The winch of a tiny robot may turn only through a limited angle. This pin turns with the winch, works two electrical contact wires and finally stops it against a circuit board.

The pin stands parallel to the winch axis at 2.4 mm radius. Heights are from the board's outer face.

- The board reaches down to -0.8 mm and has a curved slot 1.0 mm wide. The slot's ends are the stops. Nothing may project beyond the board's inner face.
- The contact wires lie at 1.9 mm.
- The plastic gear has a 0.8 mm hole from 2.8 to 3.4 mm.
- The brass hub continues that hole to 4.5 mm, where a glued spool partly covers it.

The pin must lock gear to hub and carry ground from the hub to the wires. Stall torque is 12.4 mN·m. Twelve are needed a year.

At 2.4 mm radius a stall presses the pin against the slot's end with 12.4 / 2.4 = 5.2 N. The plastic gear is too soft to clamp a steel pin, so I count only the brass hub, from 3.4 mm upward, and the load acts about 3.7 mm below its support. On a 0.81 mm diameter that gives about 370 MPa. I therefore choose 42CrMo4, quenched and tempered to a yield strength of about 900 MPa, turned, with nickel plating for a clean contact surface.

The pin is 5.1 mm long. It starts at -0.7 mm, which uses nearly all of the board's thickness as a stop and stays 0.1 mm inside its far face. It ends at 4.4 mm, 0.1 mm short of the spool.

The upper end is knurled to grip both gear and hub. The plain shank has about 0.1 mm of room on each side in the slot. Both ends have 0.1 mm chamfers for pressing in.

CAD program (CadQuery, mm):

```python
"""Stop pin. z = 0 is its lower end, 0.7 mm below the board's outer face. Knurled from its top, where it pins the gear to the hub; the knurl isn't drawn. Its shank works the contact wires and runs in the board's slot."""

import cadquery as cq

KNURL_FIT = 0.01
DRIVE_PIN_D = 0.8
LEAD_IN = 0.1
DRUM_AT = 4.5
STOP_PIN_AT = -0.7
STOP_PIN_LENGTH = DRUM_AT - LEAD_IN - STOP_PIN_AT
diameter = DRIVE_PIN_D + KNURL_FIT
length = STOP_PIN_LENGTH

result = (
    cq.Workplane("XY")
    .circle(diameter / 2)
    .extrude(length)
    .edges("%CIRCLE")
    .chamfer(LEAD_IN)
)
```
